The tube guides the moving ram of an electric actuator, keeps it from turning, and joins the nose to the housing. It is 284.5 mm long, stands outdoors, and 3,000 are made a year.

Measured from the rod axis:

- A slider (31.8 mm) and a guide ring (32 mm) run along it. With the ram drawn in, the ring stands 17.6 mm beyond the tube's housing end, and it enters the rails anew at each stroke.
- The slider has two opposite fins, 4 mm wide, with tips at 22.5 mm radius. They bring 5.6 N m.
- Lobes of 18.5 mm radius, 16 mm wide, lie in line with the fins; cams of 18 mm radius, 5 mm wide, at right angles.
- Behind one cam lies a circuit strip 18 x 1 mm, its outer face at 22.8 mm. It slides in from one end; its switches face the rod.
- Each end takes a 40 mm spigot, up to 8 mm deep, and four M5 screws on a 37 mm square, which carry 3,000 N in all at the nose.
- The motor housing above leaves at least 27.5 mm in the middle and 25 mm beside it.

Everything the ram needs runs the full length, so one extruded section in 6063-T6 can hold it all: four guide rails, two tracks, the strip's slot and the screw ports.

The rails stand at 45°, clear of fins and cams. They are extruded at 31.6 mm and broached to 32.1 mm, because an extrusion alone wouldn't hold 0.1 mm of play on the guide ring. The tracks are 4.8 mm wide with their floor at 23 mm. The section is 49 mm square, which would leave 1.5 mm behind that floor, so a belly of 27 mm radius makes it 4 mm.

The strip slides into an undercut slot and needs no screws; 2.4 mm of wall remains behind it. Each side has a shallow outer groove between two ribs.

After sawing, both ends are bored to 40 mm, 8.1 mm deep, and tapped M5, 18 mm deep. At the housing end the rails get a 1 mm lead-in for the guide ring. Anodising protects the outside and hardens the rails.

The part in build123d (millimetres):

```python
"""Guide tube."""

from functools import cache
from build123d import *

LEAD_IN = 0.5
PITCH = {3: 0.5, 4: 0.7, 5: 0.8}
TUBE_L, TUBE_HALF, TUBE_CORNER, TUBE_BELLY = 284.5, 24.5, 7, 27
TUBE_FLANK = [(25.5, 4.3), (27.5, 6.3), (27.5, 11), (TUBE_HALF, 15.5)]  # outer groove and its rib
TUBE_SCREWS = [(sx * 18.5, sy * 18.5) for sx in (1, -1) for sy in (1, -1)]
TUBE_BORE, PORT_R, PORT_TAP = 48, 6, 18
RAIL_W, RAIL_BORE, RAIL_STOCK, RAIL_LEAD = 6, 32.1, 0.25, 1  # four rails for slider and guide ring, broached to size
TRACK_W, TRACK_RIB, TRACK_TIP, TRACK_FLOOR = 4.8, 2.4, 20.2, 23
STRIP_W, STRIP_T, STRIP_OUT, STRIP_LIP, STRIP_PLAY = 18, 1, 22.8, 1.6, 0.15  # the switch strip lies in the far wall
SPIGOT_D = 40
SPIGOT_DEPTH = 8.1


def half_section(points):
    with BuildSketch(Plane.XZ) as s:
        Polygon(*points, align=None)
    return s.sketch


def seat(d, depth, mouth=LEAD_IN):
    """A flat-bottomed bore down from z = 0, with its lead-in."""
    r = d / 2
    with BuildPart() as p:
        revolve(half_section([(0, -depth), (r, -depth), (r, -mouth), (r + mouth, 0), (0, 0)]), Axis.Z)
    return p.part


def corners(sketch):
    """The vertices at which an outline has a kink."""
    found = []
    for v in sketch.vertices():
        ways = [e.tangent_at(t) for e in sketch.edges() for t in (0, 1) if (e.position_at(t) - Vector(v)).length < 1e-4]
        if abs(ways[0].dot(ways[1])) < 0.999:
            found.append(v)
    return found


def both_sides(right):
    return right + [(-x, y) for x, y in reversed(right)]


@cache
def tube_outline():
    with BuildSketch() as s:
        upper = TUBE_FLANK + [(TUBE_HALF, TUBE_HALF)]
        Polygon(*both_sides([(x, -y) for x, y in reversed(upper)] + upper), align=None)
        fillet([v for v in s.vertices() if abs(v.Y) > TUBE_HALF - 1], TUBE_CORNER)
        with BuildSketch():
            Circle(TUBE_BELLY)
            Rectangle(TUBE_BELLY, 3 * TUBE_BELLY, mode=Mode.INTERSECT)
        fillet(corners(s.sketch_local), 2)
    return s.sketch


@cache
def tube_section():
    """The tube as it is extruded."""
    with BuildSketch() as room:
        Circle(TUBE_BORE / 2)
        with Locations((-TRACK_FLOOR, 0)):
            Rectangle(TRACK_FLOOR + STRIP_OUT - STRIP_T - STRIP_LIP, 2 * TRACK_FLOOR, align=(Align.MIN, Align.CENTER), mode=Mode.INTERSECT)
        with Locations(*TUBE_SCREWS):
            Circle(PORT_R, mode=Mode.SUBTRACT)
        with PolarLocations(RAIL_BORE / 2 + 3, 4, 45):
            Rectangle(RAIL_W + 2, RAIL_W, mode=Mode.SUBTRACT)
        Circle(RAIL_BORE / 2 - RAIL_STOCK)
        with GridLocations(TRACK_W + TRACK_RIB, TRACK_TIP + TUBE_BELLY, 2, 2):  # tracks for the slider's fins
            Rectangle(TRACK_RIB, TUBE_BELLY - TRACK_TIP, mode=Mode.SUBTRACT)
        with Locations((STRIP_OUT - STRIP_T, 0)):  # slot for the switch strip
            Rectangle(STRIP_T + 2 * STRIP_PLAY, STRIP_W + 2 * STRIP_PLAY, align=(Align.MIN, Align.CENTER))
            Rectangle(2 * STRIP_LIP, STRIP_W - 2 * STRIP_LIP, align=(Align.MAX, Align.CENTER))
        fillet(corners(room.sketch_local), 0.4)
    with BuildSketch() as s:
        add(tube_outline())
        add(room.sketch, mode=Mode.SUBTRACT)
        with Locations(*TUBE_SCREWS):
            Circle((5 - PITCH[5]) / 2, mode=Mode.SUBTRACT)
    return s.sketch


with BuildPart() as p:
    extrude(tube_section(), TUBE_L)
    with Locations(*[(*at, TUBE_L) for at in TUBE_SCREWS], *[Location((*at, 0), (180, 0, 0)) for at in TUBE_SCREWS]):
        add(seat(5, PORT_TAP, 0.3), mode=Mode.SUBTRACT)
    with Locations((0, 0, TUBE_L), Rot(180, 0, 0)):
        add(seat(SPIGOT_D, SPIGOT_DEPTH, 0.3), mode=Mode.SUBTRACT)
    with Locations((0, 0, TUBE_L - SPIGOT_DEPTH)):
        add(seat(RAIL_BORE, TUBE_L, RAIL_LEAD), mode=Mode.SUBTRACT)

result = p.part
```
